- Covers the toothed pulley on top of an upright ball screw, so that no hand gets into the belt.
- Datum: the screw's axis and the top of the deck behind it.
- Deck: 12.5 mm thick, front edge 25 mm behind the axis. It has M5 threads 46 mm behind, at 25 mm left and 5 mm right. It shifts up to 1.5 mm forward or back to tension the belt.
- Under the deck an upright plate stands 34 mm behind the axis.
- Pulley: 43 mm across, from 19 to 52 mm below the deck's top. The 15 mm belt runs 30 mm below it and leaves backward to the left at 45°.
- Ahead, a slide moves up and down 29.5 mm from the axis. On the left a housing begins at 54 mm, its front 19 mm behind the axis and reaching 92 mm below the deck's top.
- The bearing block below has its top 69 mm under the deck's top and reaches 44 mm to each side of the axis.
- Must come off without disturbing the belt.
- 80 a year; oil mist.

Space in front decides the shape. The slide passes 29.5 mm from the axis and the pulley already takes 22 mm, so only thin sheet fits: 1.52 mm steel, laser-cut, folded and powder-coated black. Its front wall stands about 26 mm out and clears the slide by 3.7 mm, or by 2.2 mm with the deck fully forward. With the deck fully back it clears the pulley by 1 mm.

One blank makes the top, the front and two sides. The corners are left open by 5.5 mm instead of welded. ISO 13857 asks 10 mm behind such a slot, and the right corner has about 15 mm to the pulley. A relief of 6 mm instead of 5 would open the corners to 7 mm and let a fingertip in, as 20 mm is asked there.

The left wall is cut short at the back, where the belt leaves. A tab of the top sheet reaches back over the deck and takes two M5 screws, so the guard lifts straight off with the belt in place.

The front and the right side hang 65 mm down, which leaves about 4 mm above the bearing block; 10 mm is enough behind such a slot, and the belt runs 28 mm above the walls' edge. If they ended just past the pulley's hub, at 54 mm, about 15 mm would stay open only 17 mm under the belt, and ISO 13857 asks 120 mm there. The left side stands outside the block, and at 65 mm it would leave 10 mm open between block and housing, 28 mm under the belt; 80 mm is asked. So it hangs 92 mm down, level with the housing's front. That leaves 6.5 mm beside the block, for which 20 mm is enough. Whether a fingertip can still reach the belt there has to be checked on the machine.

Behind the right wall 11 mm stays open to the upright plate under the deck, about 17 mm from the pulley; 100 mm is asked. A wall that reached in under the deck would close it, but the guard would no longer lift straight off. So the plate's designer is asked for a bar 8 mm thick, 20 wide and 55 high on that plate, 31 mm right of the axis, with two countersunk M5 screws. It leaves 3 mm.

Behind the housing's front 13 mm stays open to the same plate. The slide's guide narrows this from below to 7 mm, but only as far as 97 mm left of the axis. Beyond that a finger gets in about 60 mm from the belt, and 120 mm is asked. A second bar is asked for there, 10 mm thick, 20 wide and 80 high, close under the deck and 100 mm left of the axis, with the same screws. It leaves 3 mm to the housing's front. Without both bars a hand can still get to the belt, and the machine must not run.

CAD program (build123d, mm):

```python
"""Pulley guard. The origin lies on the deck's top, 10 mm left of the screw's axis; x runs to the right, y to the back and z up."""

from collections import namedtuple
from build123d import *

T1 = 1.52
G18 = 18.8
CLEAR = {3: 3.4, 4: 4.5, 5: 5.5, 6: 6.6, 8: 9, 10: 11, 12: 13.5, 16: 17.5}  # ISO 273 medium


def grid(xs, ys):
    return [(x, y) for x in xs for y in ys]


def about(centre, *offsets):
    """Both sides of a centre."""
    return sorted(centre + side * offset for offset in offsets for side in (-1, 1))


FACE_Y = -215
Guide = namedtuple("Guide", "width height pitch screw block_w block_l block_h holes_across holes_along")
X_GUIDE = Guide(28, 26, 80, 8, 60, 98, 45, 40, 40)
CARRIAGE_Y = FACE_Y - X_GUIDE.block_h
CARRIAGE_FRONT = CARRIAGE_Y - G18
SCREW_OUT = 34
SCREW_Y = CARRIAGE_FRONT - SCREW_OUT
DECK_FRONT = CARRIAGE_FRONT - 9
DECK_NOSE = -292
GUARD_REACH, GUARD_RELIEF = 25, 5  # from the screw's axis forward to the middle of the front wall; cut back at the open corners
PULLEY_GUARD_W = 84
PULLEY_GUARD_H, PULLEY_GUARD_LEFT_H = 65, 92  # front and right wall end above the bearing block; the left one hangs beside it
PULLEY_GUARD_TAB = 22
PULLEY_GUARD_SCREWS = grid(about(0, 15), [SCREW_OUT + 12])
DOWN = (Align.CENTER, Align.CENTER, Align.MAX)


def front(y):
    """A plate that stands across y and looks to the front."""
    return Pos(0, y, 0) * Rot(90, 0, 0)


def level(z):
    return Pos(0, 0, z)


def on(face, points):
    return [face * Pos(*p) for p in points]


def holes(face, points, d, depth):
    with Locations(*on(face, points)):
        Cylinder(d / 2, depth, align=DOWN, mode=Mode.SUBTRACT)


def block(x, y, z, mode=Mode.ADD):
    """A box between two values on each axis."""
    with Locations((sum(x) / 2, sum(y) / 2, sum(z) / 2)):
        Box(abs(x[1] - x[0]), abs(y[1] - y[0]), abs(z[1] - z[0]), mode=mode)


def folded(points, t, radius):
    """The section of bent sheet along its middle line."""
    with BuildSketch() as section:
        with BuildLine():
            FilletPolyline(*points, radius=radius + t / 2)
        trace(line_width=t)
    return section.sketch


half, wall, end = PULLEY_GUARD_W / 2, (PULLEY_GUARD_W - T1) / 2, GUARD_REACH - GUARD_RELIEF
with BuildPart() as part:
    extrude(front(-end) * folded([(-wall, -PULLEY_GUARD_LEFT_H), (-wall, T1 / 2), (wall, T1 / 2), (wall, -PULLEY_GUARD_H)], T1, 2), end + DECK_FRONT - SCREW_Y - 2, dir=(0, 1, 0))
    block((-half, GUARD_RELIEF - half), (DECK_NOSE - SCREW_Y - 4, SCREW_OUT), (-PULLEY_GUARD_LEFT_H, T1), Mode.SUBTRACT)  # the belt passes here, behind the housing's front
    extrude(Plane.YZ * folded([(SCREW_OUT + PULLEY_GUARD_TAB, T1 / 2), (-GUARD_REACH, T1 / 2), (-GUARD_REACH, -PULLEY_GUARD_H)], T1, 2), half - GUARD_RELIEF, both=True)
    holes(level(T1), PULLEY_GUARD_SCREWS, CLEAR[5], T1)

result = part.part
```
